Behind the plastic front of a drive carrier, a conductive screen has to close the server's bay against radio noise from 6 Gb/s signals and let 0.6 l/s of cooling air through. Measured from the carrier's centreline and the bay floor, the plastic front is 0.4 to 15.2 mm high and is held to the metal side rails by 2 mm screws at (−32.3, 11.3) and (25.5, 3.4). The bay's earthed roof is 17.4 mm up and slides past as the carrier goes in and out. Two light pipes, 1.7 × 2.7 mm, pass through at x −32.5, heights 2.65 and 7.35. The screen has to touch the roof at several places across its width. We need 1,000,000 a year.

One piece can be both screen and contact if it is springy, so it is stamped from 0.2 mm stainless spring steel 301 in a progressive die.

The air passes mainly through hexagons 3.9 mm across flats, with 0.72 mm webs. They measure 4.5 mm over the corners, less than a twentieth of the 100 mm wavelength at 3 GHz. Two slots are 5.6 mm long and slightly exceed that. The corner cut away for the light pipes is open down to the bay floor and 9.3 mm high, and on each side of the fingers a gap about 10 mm long and 2 mm high stays open between rail and roof (a fin on the right rail ends 0.2 mm below the roof and doesn't close it), so the screening is to be tested.

The top edge runs forward as five fingers at a 9.9 mm pitch. They rise to 17.7 mm and fall again, so they ride under the roof in both directions and press against it by about 0.3 mm. That is little, and the contact is to be tested. A lip along the bottom wraps under the plastic front.

One screw passes through the main web and the other through a flat wing on the left; they clamp the screen between front and rails. The left wing is cut away where the light pipes pass.

The part in CadQuery (millimetres):

```python
"""EMI shield."""

import cadquery as cq
from math import cos, radians

CLEAR = {1.6: 1.8, 2: 2.2, 3: 3.2}
SHIELD_Y = 117
LEDGE_X = 17
PIPE_X = -32.5
BEZEL_SCREWS = [(-32.3, 11.3), (25.5, 3.4)]
SHEET_R = 1.2
SHIELD_T, SHIELD_HALF, WING_X, WING_Z, FINGER_PITCH = 0.2, 27.4, 34.4, (1.9, 13.9), 9.9
SHIELD = [(6, 0), (0, 0), (0, 15.7), (6.5, 17.55), (10.8, 15.6)]
FINGER_XS = [FINGER_PITCH * i for i in range(-2, 3)]
FINGER_WINDOW, FINGER_SLIT, FINGER_NOTCH = (5, 2.4, 4.7), (0.6, 4), (3, 8)
HEX_AF, HEX_COLUMN, VENT_Z = 3.9, 4, (2.1, 14.1)
HEX_PITCH = HEX_COLUMN / cos(radians(30))
VENT_SLOTS = [(-7.9, 9, 13.6), (-7.9, 3, 7.6), *[(x, z, z + 1.2) for x in (-9.7, -16) for z in (9.9, 12.4)]]
DIMPLE, DIMPLE_D, DIMPLE_H = (-12.85, 11.8), 3, 0.23
BEZEL_Y = SHIELD_Y + SHIELD_T
MID_Z = 7.8


def strip(middle, thickness, half):
    """A bent strip from the corners (y, z) of its middle line, which turns the same way at every bend."""
    points = [cq.Vector(y, z) for y, z in middle]
    runs = [(b - a).normalized() for a, b in zip(points, points[1:])]
    normals = [cq.Vector(-d.y, d.x) for d in runs]
    outer, inner = [], []
    for p, n0, n1 in zip(points, normals[:1] + normals, normals + normals[-1:]):
        step = (n0 + n1) * (thickness / 2 / (1 + n0.dot(n1)))
        outer.append(((p + step).x, (p + step).y))
        inner.append(((p - step).x, (p - step).y))
    body = cq.Workplane("YZ", origin=(-half, 0, 0)).polyline(outer + inner[::-1]).close().extrude(2 * half)
    # The inside of each bend goes first, so that the sheet is never cut through
    for corners, radius in ((inner, SHEET_R), (outer, SHEET_R + thickness)):
        for y, z in corners[1:-1]:
            body = body.edges(cq.selectors.NearestToPointSelector((0, y, z))).fillet(radius)
    return body


def vents():
    """The honeycomb, cut off at the rim of its field."""
    centres = [(HEX_COLUMN * column, MID_Z + (row - column % 2 / 2) * HEX_PITCH)
               for column in range(-1, 5) for row in range(-1, 2 + column % 2)]
    field = (
        cq.Workplane("XZ", origin=(0, BEZEL_Y, 0))
        .center((LEDGE_X - 10) / 2, sum(VENT_Z) / 2)
        .rect(LEDGE_X + 10, VENT_Z[1] - VENT_Z[0])
        .extrude(SHIELD_T)
    )
    return (
        cq.Workplane("XZ", origin=(0, BEZEL_Y, 0))
        .pushPoints(centres)
        .polygon(6, HEX_AF / cos(radians(30)))
        .extrude(SHIELD_T)
        .intersect(field)
    )


WING = [(WING_X, 6), (WING_X, WING_Z[1]), (-WING_X, WING_Z[1]), (-WING_X, 9.3), (PIPE_X + 1.2, 9.3), (PIPE_X + 1.2, WING_Z[0]),
        (SHIELD_HALF, WING_Z[0]), (SHIELD_HALF, 6)]
ON_FINGER = cq.Plane((0, SHIELD_Y + SHIELD_T / 2, SHIELD[2][1] + SHIELD_T / 2), (1, 0, 0),
                     (0, SHIELD[2][1] - SHIELD[3][1], SHIELD[3][0]))

# The wings lie in the plane of the vents
shield = strip([(SHIELD_Y + SHIELD_T / 2 + y, z + SHIELD_T / 2) for y, z in SHIELD], SHIELD_T, SHIELD_HALF)
shield = shield.union(cq.Workplane("XZ", origin=(0, BEZEL_Y, 0)).polyline(WING).close().extrude(SHIELD_T))

# Windows, notches and slits of the fingers
windows = (
    cq.Workplane(ON_FINGER)
    .workplane(offset=-1)
    .pushPoints([(x, (FINGER_WINDOW[1] + FINGER_WINDOW[2]) / 2) for x in FINGER_XS])
    .rect(FINGER_WINDOW[0], FINGER_WINDOW[2] - FINGER_WINDOW[1])
    .extrude(2)
    .edges(cq.selectors.ParallelDirSelector(ON_FINGER.zDir))
    .fillet(0.3)
)
notches = (
    cq.Workplane(ON_FINGER)
    .workplane(offset=-5)
    .pushPoints([(x, (FINGER_NOTCH[1] + 15) / 2) for x in FINGER_XS])
    .rect(FINGER_NOTCH[0], 15 - FINGER_NOTCH[1])
    .extrude(6)
)
slits = (
    cq.Workplane(ON_FINGER)
    .workplane(offset=-5)
    .pushPoints([(x - FINGER_PITCH / 2, (FINGER_SLIT[1] + 15) / 2) for x in FINGER_XS[1:]])
    .rect(FINGER_SLIT[0], 15 - FINGER_SLIT[1])
    .extrude(6)
)
shield = shield.cut(windows).cut(notches).cut(slits)

# Vents and screw holes
screws = cq.Workplane("XZ", origin=(0, BEZEL_Y, 0)).pushPoints(BEZEL_SCREWS).circle(CLEAR[2] / 2).extrude(SHIELD_T)
shield = shield.cut(vents()).cut(screws)
for x, z0, z1 in VENT_SLOTS:
    slot = (
        cq.Workplane("XZ", origin=(x, BEZEL_Y, (z0 + z1) / 2))
        .rect(1, z1 - z0 + 1)
        .extrude(SHIELD_T)
        .edges("|Y")
        .fillet(0.49)
    )
    shield = shield.cut(slot)

# The dimple is raised out of the sheet's rear face (-y) and hollow from the front
dimple = cq.Solid.makeCone(DIMPLE_D / 2 + DIMPLE_H, DIMPLE_D / 2, DIMPLE_H,
                           cq.Vector(DIMPLE[0], SHIELD_Y, DIMPLE[1]), cq.Vector(0, -1, 0))
shield = shield.union(cq.Workplane(obj=dimple)).cut(cq.Workplane(obj=dimple.translate(cq.Vector(0, SHIELD_T, 0))))

result = shield
```
